A laser seam sensor of 0.65 kg rides on a 30 × 30 mm slotted aluminium bar ahead of a robot's tool flange, and this piece joins bar and flange. The flange has a 25 mm recess 7 mm deep, four M6 threads on a 40 mm circle, and a 6 mm pin on the same circle at 45°, standing 9 mm proud. The bar has an M8 thread in its end and an 8 mm slot in the middle of each side, in line with the M6 threads; its corners are bevelled by 2 mm. The sensor's weight acts about 320 mm ahead and 60 mm to one side. It must return to the same place after removal. Keep within 66 mm diameter, since the wrist folds back past its own housing.

Returning to the same place means separate features for centre and angle. A 25 mm spigot, 3 mm long, centres the piece in the recess. The pin only sets the angle, so its hole is a slot 1 mm longer than it is wide, pointing at the centre; pin and spigot can't fight each other. The pin, made to m6, is 0.004 to 0.012 mm thicker than 6 mm, so the piece would jam on it if the slot were exactly 6 mm wide. The slot is therefore drawn 6.03 mm wide and milled to between 6.02 and 6.04 mm, which leaves the pin 0.008 to 0.036 mm of play.

The bar stands in a square pocket 2 mm deep with 0.2 mm of play. The pocket's sides stop it turning under the sensor's offset weight, about 0.4 N m. One M8 screw from behind pulls it in, with its head sunk flush in a 14 mm bore.

The body is turned from 6061-T6, 62 mm across and 12 mm thick, and the pocket and slot are then milled. The M6 heads just reach the bar's sides, but they sit opposite its slots and so clear it.

The part in CadQuery (millimetres):

```python
"""Tool adapter. Z runs ahead along the flange's axis, and the flange's face is at z = 100."""

import math
import cadquery as cq

CLEAR = {3: 3.4, 4: 4.5, 5: 5.5, 6: 6.6, 8: 9, 10: 11, 12: 13.5, 16: 18}  # ISO 273, medium, but M16 has 17.5 there
EDGE_BREAK = 0.3
SLIP = 0.04

FLANGE_Y = 100
TOOL_CIRCLE, TOOL_PIN_ANGLE, TOOL_PIN_D = 40, 45, 6
TOOL_PIN = [(
    TOOL_CIRCLE / 2 * math.cos(math.radians(TOOL_PIN_ANGLE)),
    TOOL_CIRCLE / 2 * math.sin(math.radians(TOOL_PIN_ANGLE)),
)]
TOOL_RECESS = 25
ADAPTER_Y, ADAPTER_SEAT_Y = FLANGE_Y + 12, FLANGE_Y + 5
ADAPTER_START = FLANGE_Y - 3
SPIGOT_R, ADAPTER_R = (TOOL_RECESS - SLIP) / 2, 62 / 2
SEAT_R, BORE_R = 14 / 2, CLEAR[8] / 2
PIN_SLOT = 1  # between the centres of its ends: the spigot centres the tool, the pin only sets its angle
PIN_PLAY = 0.03  # the slot is milled 6.02 to 6.04 wide, since the m6 pin is up to 6.012 thick
PROFILE = 30
PROFILE_SUNK = 2
PROFILE_Y, POCKET, POCKET_CORNER = ADAPTER_Y - PROFILE_SUNK, PROFILE + 0.2, 2.5

# Corners (radius, level) of the outside and of the bore, with the edges broken
half_section = [
    (SPIGOT_R - EDGE_BREAK, ADAPTER_START),
    (SPIGOT_R, ADAPTER_START + EDGE_BREAK),
    (SPIGOT_R, FLANGE_Y),
    (ADAPTER_R - EDGE_BREAK, FLANGE_Y),
    (ADAPTER_R, FLANGE_Y + EDGE_BREAK),
    (ADAPTER_R, ADAPTER_Y - EDGE_BREAK),
    (ADAPTER_R - EDGE_BREAK, ADAPTER_Y),
    (BORE_R, ADAPTER_Y),
    (BORE_R, ADAPTER_SEAT_Y + EDGE_BREAK),
    (BORE_R + EDGE_BREAK, ADAPTER_SEAT_Y),
    (SEAT_R, ADAPTER_SEAT_Y),
    (SEAT_R, ADAPTER_START + EDGE_BREAK),
    (SEAT_R + EDGE_BREAK, ADAPTER_START),
]
adapter = cq.Workplane("XZ").polyline(half_section).close().revolve(360, (0, 0, 0), (0, 1, 0))

# keeps the bar from turning
pocket = (
    cq.Workplane("XY", origin=(0, 0, PROFILE_Y))
    .rect(POCKET, POCKET)
    .extrude(PROFILE_SUNK)
    .edges("|Z")
    .fillet(POCKET_CORNER)
)

pin_slot = (
    cq.Workplane("XY", origin=(0, 0, FLANGE_Y))
    .pushPoints(TOOL_PIN)
    .slot2D(PIN_SLOT + TOOL_PIN_D + PIN_PLAY, TOOL_PIN_D + PIN_PLAY, TOOL_PIN_ANGLE)
    .extrude(ADAPTER_Y - FLANGE_Y)
)

tool_bolts = (
    cq.Workplane("XY", origin=(0, 0, FLANGE_Y))
    .polarArray(TOOL_CIRCLE / 2, 0, 360, 4)
    .circle(CLEAR[6] / 2)
    .extrude(ADAPTER_Y - FLANGE_Y)
)

result = adapter.cut(pocket).cut(pin_slot).cut(tool_bolts)
```
